One of two parallel beams on which a 100 kg carriage runs across a conveyor. Sizes are from the beam's top, its outer face and its end.

- Rests on two posts, 80 mm square, whose outer faces are 2,180 mm apart.
- A linear rail lies on top, 60 mm from the outer face, with M5 screws every 60 mm.
- Corner plates close both ends with two M8 screws each, 20 mm below the top, 20 and 60 mm from the outer face.
- Gussets sit on the outer face with M8 screws 20 and 100 mm below the top.
- On the front beam, bearing housings sit on the inner face, with M8 screws 20 and 100 mm and a dowel of 8 mm 60 mm below the top.
- Instruments must move along it without new holes.
- 490 N at mid-span may bend it 0.5 mm at most.
- Dry hall; 40 a year.

Screws at many places, some of them movable, call for slots rather than drilled holes. I saw the beam from slotted 6063-T6 profile on a 40 mm grid with 8 mm slots. The slots then fall 20, 60 and 100 mm below the top, where gussets, housings and dowel need them, and a strip in the top slot takes the rail's screws.

The clear span is 2,020 mm. A section 80 wide and 120 deep has a second moment of about 4.2 million mm⁴, so it sags 490 x 2020³ / (48 x 70,000 x 4.2 million) = 0.3 mm. The 80 mm deep profile has about 1.4 million and would sag 0.9 mm, which is too much.

The length is 2,180 mm, flush with the posts. At each end only the two upper cores are tapped, M8 and 20 deep, for the corner plate. An anodised skin finishes it.

The part in FreeCAD (millimetres):

```python
"""Beam. z runs along it from one end and y points up. The origin is the middle of the section, 60 below the top and 40 from the outer face."""

import FreeCAD as App
import Part
from FreeCAD import Vector

UP = Vector(0, 0, 1)
DOWN = -UP
CORE = {8: 6.8}
GRID, POST, BEAM_H = 40, 80, 120
SLOT = [(4.1, 1), (4.1, -4.3), (10, -4.3), (10, -6.8), (4.6, -12.2)]  # half a slot, from the face
VOID_ARM = [(13.5, 13.5), (13.5, 26.2), (7.5, 32.2), (7.5, 37.5)]  # half an arm of the cross-shaped void
VOID_WEB = 3
FRAME_X = 1090
CORNER_CORE_HOLES = [(20, 20), (60, 20)]
COLUMNS = (-GRID / 2, GRID / 2)
ROWS = (-GRID, 0, GRID)


def whole(half):
    return [*half, *[(-x, y) for x, y in reversed(half)]]


def prism(points):
    corners = [Vector(x, y, 0) for x, y in points]
    return Part.Face(Part.makePolygon(corners + corners[:1])).extrude(UP * (2 * FRAME_X))


def void():
    """The upper void: a cross whose lower arm stops at the web."""
    arm = whole(VOID_ARM)[:-1]
    top = arm
    left = [(-y, x) for x, y in arm]
    right = [(y, -x) for x, y in arm]
    inner = VOID_ARM[0][0]
    web = (VOID_WEB - GRID) / 2
    cross = [*top, *left, (-inner, -inner), (-inner, web), (inner, web), *right]
    return prism([(x, y + GRID / 2) for x, y in cross])


def slotted_section(w, h):
    body = Part.makeBox(w, h, 2 * FRAME_X, Vector(-w / 2, -h / 2, 0))
    body = body.makeFillet(3, [e for e in body.Edges if e.BoundBox.ZLength > FRAME_X])

    cuts = [void(), void().rotated(Vector(), UP, 180)]
    slot = prism(whole(SLOT))
    for turn, across, places in ((0, h, COLUMNS), (90, w, ROWS), (180, h, COLUMNS), (270, w, ROWS)):
        for x in places:
            cuts.append(slot.translated(Vector(x, across / 2, 0)).rotated(Vector(), UP, turn))
    for x in COLUMNS:
        for y in ROWS:
            cuts.append(Part.makeCylinder(CORE[8] / 2, 2 * FRAME_X, Vector(x, y, 0)))
    for x in (-(w - 10) / 2, (w - 10) / 2):
        for y in (-(h - 10) / 2, (h - 10) / 2):
            cuts.append(Part.makeBox(5, 5, 2 * FRAME_X, Vector(x - 2.5, y - 2.5, 0)))
    return body.cut(cuts)


# M8 threads, 20 deep, in the core holes at both ends
BEAM_HOLES = [
    Part.makeCylinder(8 / 2, 20, Vector(u - POST / 2, BEAM_H / 2 - v, z), way)
    for u, v in CORNER_CORE_HOLES
    for z, way in ((0, UP), (2 * FRAME_X, DOWN))
]

beam = slotted_section(POST, BEAM_H).cut(BEAM_HOLES)

result = beam
Part.show(result)
```
